This is the bottom of a sealed electronics box on a pond buoy, close above the water. We need 100 a year.

Datum: the middle of the box, x across, y rearward.
- The box's aluminium walls stand on the part; their outside measures 208 by 236 mm.
- Below are two frame ledges, one along each side. They start at x = ±98 and end at upstands at x = ±120. Each has 6.6 mm holes at y = -115 and y = 105, at x = ±111.5, reached from below.
- Battery and electronics, about 3 kg, rest at four points inside: x = ±87, y = ±99.
- Ahead, the space is free to y = -200.

The box must meet IP66, and it must come off the frame without being opened. Between the ledges the frame is open, and waves splash up through it just ahead of the box.

To keep IP66 simple, nothing pierces the floor inside the walls. It is a flat 1.5 mm sheet of 5052, which welds all round to the aluminium walls and is powder coated with them.

The sheet reaches 15 mm beyond the walls at the sides and rear. On that flange, at x = ±111.5, are four 6.4 mm holes for M5 press nuts. Screws come up through the ledges from below, so the box is removed shut. The holes lie 7.5 mm outside the wall, on the wet side of the weld. Each of the four load points lies within 30 mm of a screw, so thin sheet is enough.

At 238 mm the floor drops between the upstands with 1 mm each side. In front it runs on for another 25 mm, 40 mm past the wall, and turns the splash down before it climbs the box. The corners have an 8 mm radius.

CAD program (CadQuery, mm):

```python
"""Box floor."""

import cadquery as cq

BOX_W = 208
BOX_L = 236
BOX_Y = -75
FLOOR_T = 1.5
FLANGE, FLANGE_R = 15, 8
APRON = 25  # the floor runs on forward, and keeps the splash between the frame's ledges off the box
SCREW_X = (BOX_W + FLANGE) / 2
TRAY_HOLES = (-190, -30, 30, 190)  # y of the holes in the frame's ledges, from the frame's middle, as is BOX_Y; two a side take the box, the others drain
BOX_SCREWS = [(s * SCREW_X, y - BOX_Y) for s in (-1, 1) for y in TRAY_HOLES[::2]]
CLINCH_HOLE = {3: 4.2, 4: 5.4, 5: 6.4}

result = (
    cq.Workplane("XY")
    .box(BOX_W + 2 * FLANGE, BOX_L + 2 * FLANGE + APRON, FLOOR_T, centered=(True, True, False))
    .translate((0, -APRON / 2, 0))
    .edges("|Z")
    .fillet(FLANGE_R)
    .faces(">Z")
    .workplane(origin=(0, 0, 0))
    .pushPoints(BOX_SCREWS)
    .hole(CLINCH_HOLE[5])
)
```
